- Underside of a drone's removable nose. A radar reflector inside must be seen from ahead.
- Stations are mm aft of the nose tip.
- Front end at 8: a round metal tip, 24 mm across, with a 19 mm spigot 6 mm long.
- Rear end at 370: flush with a body 210 mm wide at the seam and 85 mm deep below it. A joining ring inside runs back from 350.
- A matching upper half meets it on the level plane through the tip's axis.
- Two 6 mm panels inside, at 115 and 189, hold the reflector and up to 3 kg of equipment.
- At 6 g these bend the nose with about 30 N·m at the ring.
- Outdoors in full sun. Yearly need: 150.

Radar has to pass through this wall, which rules out metal and carbon fibre. ABS lets it through, and vacuum forming gives a smooth double curve from one simple tool.

The load barely matters. With its upper half the shell is a tube of about 95 mm radius and 2 mm wall, with a section modulus near 57,000 mm³. So 30 N·m makes 0.5 MPa. The 2 mm is there for handling and to match the body's surface.

The split lies at the widest line, and the sides lean in by 2.6° below it, so the part lifts off its tool. The rear edge stops 0.3 mm short of the body, which lets the nose seat without the shells touching. There are no holes. Panels, ring and tip are bonded to the inside, which keeps the outside clean for paint.

CAD program (CadQuery, mm):

```python
"""Lower nose shell."""

import math
import cadquery as cq

SEAM = 0.18
HULL = [(8, 12, 12, 12, 2, 2), (20, 20, 19, 19, 2, 2), (50, 37, 34, 32, 2, 2.1), (100, 58, 53, 49, 2, 2.2), (170, 80, 72, 67, 2.1, 2.3),
        (270, 99, 87, 81, 2.2, 2.4), (370, 105, 92, 85, 2.3, 2.4), (460, 105, 92, 85, 2.3, 2.4), (700, 105, 92, 87, 2.3, 2.6), (860, 105, 92, 97, 2.3, 3.2),
        (990, 105, 92, 111, 2.3, 3.7), (1160, 105, 92, 117, 2.3, 3.8), (1320, 105, 92, 117, 2.3, 3.8), (1735, 105, 92, 107, 2.3, 3.8), (1790, 102, 89, 104, 2.3, 3.7),
        (1835, 94, 80, 101, 2.3, 3.5)]
NOSE_START = HULL[0][0]
NOSE_JOINT = 370
SHELL = 2
BELLY_DRAFT = 2.6
SEAM_GAP = 0.3
X = cq.Vector(1, 0, 0)


def steps(a, b, count, power=1):
    return [a + (b - a) * (k / count) ** power for k in range(count + 1)]


def eased(rows, x):
    """The row at x, on curves through the given rows that never overshoot them."""
    k = max(0, min(sum(row[0] <= x for row in rows) - 1, len(rows) - 2))

    def rate(i, j):
        return (rows[i + 1][j] - rows[i][j]) / (rows[i + 1][0] - rows[i][0])

    def slope(i, j):
        if i in (0, len(rows) - 1):
            return rate(min(i, len(rows) - 2), j)
        p, q = rate(i - 1, j), rate(i, j)
        return 2 * p * q / (p + q) if p * q > 0 else 0

    h = rows[k + 1][0] - rows[k][0]
    t = (x - rows[k][0]) / h
    return [(1 + 2 * t) * (1 - t) ** 2 * rows[k][j] + t * (1 - t) ** 2 * h * slope(k, j) + t * t * (3 - 2 * t) * rows[k + 1][j] + t * t * (t - 1) * h * slope(k + 1, j)
            for j in range(1, len(rows[0]))]


def normal(surface, u, v):
    return (surface(u + 1e-4, v) - surface(u - 1e-4, v)).cross(surface(u, v + 0.05) - surface(u, v - 0.05)).normalized()


def inset(surface, u, v, depth, axis):
    """The point that lies depth under a surface, in the same section across axis."""
    out = normal(surface, u, v)
    flat = out - axis * out.dot(axis)
    return surface(u, v) - flat * (depth / flat.Length ** 2)


def curve(points):
    return cq.Edge.makeSpline(points, parameters=list(range(len(points))))


def band(outer, inner):
    """A wall's section between two curves."""
    return cq.Wire.assembleEdges([curve(outer), cq.Edge.makeLine(outer[-1], inner[-1]), curve(inner[::-1]), cq.Edge.makeLine(inner[0], outer[0])])


def hull_surface(turn, x):
    """turn: 0 the starboard seam, 0.5 the crown, 1 the port seam, 1.5 the keel."""
    half, top, depth, n_top, n_bottom = eased(HULL, x)
    c, s = math.cos(turn * math.pi), math.sin(turn * math.pi)
    n, high = (n_top, top) if s >= 0 else (n_bottom, depth)
    r = (abs(c) ** n + abs(s) ** n) ** (-1 / n)
    z = high * r * s
    return cq.Vector(x, (half + min(z, 0) * math.tan(math.radians(BELLY_DRAFT))) * r * c, z)


def hull_arc(x, depth, upper):
    """Points from seam to seam, depth under the skin."""
    points = [inset(hull_surface, t + (not upper), x, depth, X) for t in steps(0, 1, 24)]
    return [cq.Vector(p.x, p.y, p.z if 0 < k < 24 else 0) for k, p in enumerate(points)]


def hull_stations(first, last, count):
    """Stations at even steps along the skin."""
    fine = steps(first, last, 400)
    run = [0]
    for a, b in zip(fine, fine[1:]):
        run.append(run[-1] + (hull_surface(0, b) - hull_surface(0, a)).Length)
    rows = list(zip(run, fine))
    return [eased(rows, s)[0] for s in steps(0, run[-1], count)]


def hull_half(first, last, count, upper):
    """The wall from one station to another, cut off at the seam."""
    wall = cq.Solid.makeLoft([band(hull_arc(x, 0, upper), hull_arc(x, SHELL, upper)) for x in hull_stations(first, last, count)])
    side = 1 if upper else -1
    waste = cq.Workplane("XY").workplane(offset=side * SEAM / 2).rect(3 * last, 300).extrude(-side * 10)
    return cq.Workplane(obj=wall).cut(waste)


NOSE_SECTIONS = 36
upper = False

result = hull_half(NOSE_START, NOSE_JOINT - SEAM_GAP, NOSE_SECTIONS, upper)
```
